One hand holds the still handle of a hydraulic crimping tool through this piece while the other closes the lever with up to 271 N. The handle is a powder-coated steel tube, 23.8 mm in outside diameter, with a square-cut open end and more than 110 mm of straight length free. The piece must stay put when pulled and twisted by wet or oily gloves, cover the tube's end and keep the hand from sliding off either way. It sees rain, hydraulic oil on the gloves, and -10 to +60 °C. There is one on each tool, which makes 4,000 a year.

A soft sleeve that is stretched over the tube needs no glue or screw. It is injection moulded in TPE, since 4,000 a year pays for a mould.

The bore is 23.6 mm at the mouth, 0.1 mm under the tube's radius, and 110 mm deep. The core needs draft to draw, and 0.5° makes the bore narrower by about 1 mm on the radius at its far end. So the grip starts easily and tightens as it goes on. The closed end is 5 mm thick and covers the tube's edge; a 3 mm hole in it lets the air out during fitting.

Flanges of 41 mm at the front and 38 mm at the rear stop the hand. Between them, eleven round ribs at 8 mm pitch, 1.1 mm high, run along a slightly bellied barrel of about 33 mm at its thickest. The whole outside is round, so the mould can split along the axis.

The model, in CadQuery:

```python
"""Fixed grip."""

from math import hypot, radians, sin
import cadquery as cq

TUBE_D = 23.812
GRIP_L = 115
GRIP_DEPTH = 110
GRIP_FLANGES, GRIP_NECKS, FLANGE_T = (41, 38), (29.5, 28.5), 4
RIBS, RIB_START, RIB_PITCH, RIB_HEIGHT, GRIP_BELLY = 11, 14, 8, 1.1, 1.8
GRIP_SQUEEZE, GRIP_DRAFT, GRIP_VENT = 0.1, 0.5, 3


def grip_skin():
    """Two flanges, two plain necks and a barrel of round ribs."""
    (front, rear), (neck0, neck1) = [d / 2 for d in GRIP_FLANGES], [d / 2 for d in GRIP_NECKS]
    valleys = [(neck0 + (neck1 - neck0) * k / RIBS + GRIP_BELLY / 2 * sin(radians(180 * k / RIBS)), RIB_START + k * RIB_PITCH) for k in range(RIBS + 1)]
    root0, root1 = (neck0, FLANGE_T + 0.4), (neck1, GRIP_L - FLANGE_T - 0.6)
    lower = [(0, 0), (neck0 - 1, 0), (front, 0.3), (front, FLANGE_T), root0, valleys[0]]
    upper = [valleys[-1], root1, (rear, GRIP_L - FLANGE_T - 0.2), (rear, GRIP_L - 0.5), (neck1 / 2, GRIP_L), (0, GRIP_L), (0, 0)]

    profile = cq.Sketch()
    for start, end in zip(lower, lower[1:]):
        profile = profile.segment(start, end)
    for low, high in zip(valleys, valleys[1:]):
        dx, dy = high[0] - low[0], high[1] - low[1]
        bulge = RIB_HEIGHT / hypot(dx, dy)
        crest = ((low[0] + high[0]) / 2 + dy * bulge, (low[1] + high[1]) / 2 - dx * bulge)
        profile = profile.arc(low, crest, high)
    for start, end in zip(upper, upper[1:]):
        profile = profile.segment(start, end)

    flange_corners = cq.selectors.BoxSelector((rear - 1, -1, -1), (front + 1, GRIP_L + 1, 1))
    profile = profile.assemble().vertices(flange_corners).fillet(1.6).reset()
    for x, y in (root0, root1):
        root = cq.selectors.BoxSelector((x - 0.1, y - 0.1, -1), (x + 0.1, y + 0.1, 1))
        profile = profile.vertices(root).fillet(1.5).reset()

    return cq.Workplane("XZ").placeSketch(profile).revolve(360, (0, 0, 0), (0, 1, 0))


def tube_core():
    vent = cq.Workplane("XY").circle(GRIP_VENT / 2).extrude(GRIP_L + 2)
    return (
        cq.Workplane("XY")
        .circle(TUBE_D / 2 - GRIP_SQUEEZE)
        .extrude(GRIP_DEPTH, taper=GRIP_DRAFT)
        .union(vent)
    )


result = grip_skin().cut(tube_core())
```
